A server drive shows its state by two lamps inside a closed metal case. This part brings one lamp's light out through the front wall; 400,000 are needed a year.

Sizes in mm, measured inward from the wall's outer face and from the hole's axis:
- Hole: 1.8 diameter, through a wall about 2.5 thick, and 2.6 at 1.1 below the axis.
- Circuit board: edge 3.7 in, underside 0.3 above the axis, 1.57 thick. It is fitted after this part.
- Case floor: 1.5 below the axis.
- Light source: under the board's edge, facing the hole.
- The outer end must not stand proud of the wall.
- It goes in from inside, stays put while the board is fitted, and must not come out or fall in when a fingertip touches it.
- Surroundings reach about 70 °C.

Clear polycarbonate stands the temperature and moulds with polished ends. The shank is 1.7 in diameter at the collar and tapers by 0.5° a side, so it enters the 1.8 hole freely.

Four ribs hold it. They reach 1.88 across, so each is crushed by 0.04, which takes up scatter in the hole without a tight fit all round. They are 1.8 long, with chamfered tips to start them.

A 2.2 collar, 0.8 thick, can't pass through the hole and stops on the thicker foot of the wall. The whole part is 3.3 long: with its outer end 0.1 below the face, 0.3 remains to the board's edge. The collar reaches 1.1 above the axis and the board starts at 0.3, so a push from outside ends against the board. The collar's rim also gives the mould a place for the gate, away from both optical faces.

The model, in CadQuery:

```python
"""Light pipe. The origin is on its axis, at the collar's face against the wall, 2.6 in from the wall's outer face; +Z points outward."""

import cadquery as cq

DRAFT_OUT = 1
APERTURE = 1.8
PIPE_D = 1.7
PIPE_L = 2.5
COLLAR_D = 2.2
COLLAR_L = 0.8
RIBS, RIB_R, RIB_L, RIB_CRUSH = 4, 0.25, 1.8, 0.08  # crush ribs hold a pipe in its aperture

rib = (
    cq.Workplane("XY")
    .circle(RIB_R)
    .extrude(RIB_L)
    .faces(">Z")
    .edges()
    .chamfer(0.6 * RIB_R)
)
ribs = (
    cq.Workplane("XY")
    .polarArray((APERTURE + RIB_CRUSH) / 2 - RIB_R, 45, 360, RIBS)
    .eachpoint(lambda loc: rib.val().moved(loc))
)
collar = cq.Workplane("XY").circle(COLLAR_D / 2).extrude(-COLLAR_L, taper=DRAFT_OUT)
pipe = (
    cq.Workplane("XY")
    .circle(PIPE_D / 2)
    .extrude(PIPE_L, taper=DRAFT_OUT / 2)
    .union(ribs)
    .union(collar)
)

result = pipe
```
